The rover's wheel hubs run on their own bearings, and the gearmotor inside should give them torque and nothing else. Design the loose coupling between the two.

Heights are from the gearmotor's face.
- Shaft: 4 mm, 3.5 mm over its flat. The flat starts at 4 mm, where the full round leaves a shoulder, and ends with the shaft at 12.5 mm.
- Hub, in aluminium: a slot 7.6 mm wide and 16.6 mm long, open toward the motor, from 3.5 to 6.6 mm. Beyond it a round recess, 7.3 mm in diameter, goes on to 12.9 mm.

Shaft and hub may be 0.1 mm out of line, and the hub has up to 0.35 mm of end play. Peak torque is 1.5 N m, and it reverses. The space can be greased at assembly, but not later. Sixty a year.

The shaft's flat decides the material. Over 8 mm of length, 1.5 N m on half of a 2.65 mm wide flat peaks near 320 MPa. That is beyond the yield of 6061, so the hub can't take the shaft directly. Quenched and tempered 42CrMo4 can.

A dog straight in the hub's slot slides along it, but not across. With an 11 mm foot and flats 7.4 mm apart, misalignment across the slot leaves one flat's edge to bear alone, 4.07 mm from the axis, and that pushes the shaft sideways with up to 370 N. So a loose ring, 12.4 x 11 x 2.5 mm, also of quenched and tempered 42CrMo4, goes between dog and hub. It slides along the slot, and the dog slides across the slot in the ring's window, 9.3 mm long and 7.3 mm wide, with 1 mm corners. The end of the gearmotor's sleeve, at 3 mm, keeps the ring from leaving the slot. The ring is a piece of its own, one to each dog, and its designer is asked to draw it to these sizes. The model below is the dog alone.

The ring doesn't fit a slot 7.6 mm wide. The hub's designer is asked to widen it to 12.5 mm, with 2.5 mm corners; its length and depth stay.

The dog is turned, with a foot 9 mm across and 2.5 mm high, milled to two flats 7.2 mm apart, so that the cutter clears the boss. In the window it can slide 0.15 mm each way. A 7 mm boss runs on to the shaft's end, to give the D its length, and has 0.15 mm of play in the recess.

Both flats bear, 2.7 mm from the axis, with 1500 / (2 x 2.7) = 278 N each, and the two forces cancel. The ring's ends bear on the hub in the same way, with 1500 / 11 = 136 N each. What still pushes the shaft sideways is friction. At 0.1, greased, that is up to 0.1 x 2 x 278 = 56 N across the slot and 0.1 x 2 x 136 = 27 N along it, together 62 N at peak torque.

The D is broached through. A cone at its mouth rests on the shoulder where the flat begins, which leaves 0.4 mm above the foot, so no thrust reaches the gearbox. The dog's outside and the ring are zinc plated and the bore left bare, to keep its sliding fit.

CAD program (CadQuery, mm):

```python
"""Drive dog, without its loose ring. z runs along the shaft, away from the gearmotor, whose face is at z = 21; the hub's slot runs along y."""

import math

import cadquery as cq

LEAD_IN = 0.3
MOTOR_Z = 21
SHAFT_R, SHAFT_FLAT, FLAT_Z, SHAFT_END = 2, 1.5, MOTOR_Z + 4, MOTOR_Z + 12.5   # 4 mm gearmotor shaft, 3.5 over its flat
DOG_R, DOG_BOSS_R, DOG_FLATS, DOG_Z = 4.5, 3.5, 7.2, (FLAT_Z - LEAD_IN, 27.2, SHAFT_END)   # its foot, the top of its flats, its end
DOG_OUTSIDE = [(DOG_BOSS_R - 0.5, DOG_Z[2]), (DOG_BOSS_R, DOG_Z[2] - 0.5), (DOG_BOSS_R, DOG_Z[1]), (DOG_R - LEAD_IN, DOG_Z[1]), (DOG_R, DOG_Z[1] - LEAD_IN), (DOG_R, DOG_Z[0])]
DOG_INSIDE = [(SHAFT_R + LEAD_IN, DOG_Z[0]), (SHAFT_FLAT, FLAT_Z + SHAFT_R - SHAFT_FLAT), (SHAFT_FLAT, DOG_Z[2])]   # before the D is broached
SIDES = (-1, 1)


def turned(profile):
    """Revolves corners (radius, z) about the shaft's axis."""
    return cq.Workplane("XZ").polyline(profile).close().revolve(360, (0, 0, 0), (0, 1, 0))


def shaft_section(z):
    """The D of the gearmotor's shaft, with a sliding fit."""
    flat_y = SHAFT_FLAT + 0.01
    flat_x = math.sqrt(SHAFT_R**2 - flat_y**2)
    return (
        cq.Workplane("XY", origin=(0, 0, z))
        .moveTo(-flat_x, flat_y)
        .threePointArc((0, -SHAFT_R), (flat_x, flat_y))
        .close()
    )


bore = shaft_section(DOG_Z[0]).extrude(DOG_Z[2] - DOG_Z[0])
flats = (
    cq.Workplane("XY", origin=(0, 0, DOG_Z[0]))
    .pushPoints([(0, s * (DOG_FLATS + DOG_R) / 2) for s in SIDES])
    .rect(2 * DOG_R, DOG_R)
    .extrude(DOG_Z[1] - DOG_Z[0])
)   # they slide in the ring's window, across the hub's slot

dog = turned(DOG_OUTSIDE + DOG_INSIDE).cut(bore).cut(flats)

result = dog
```
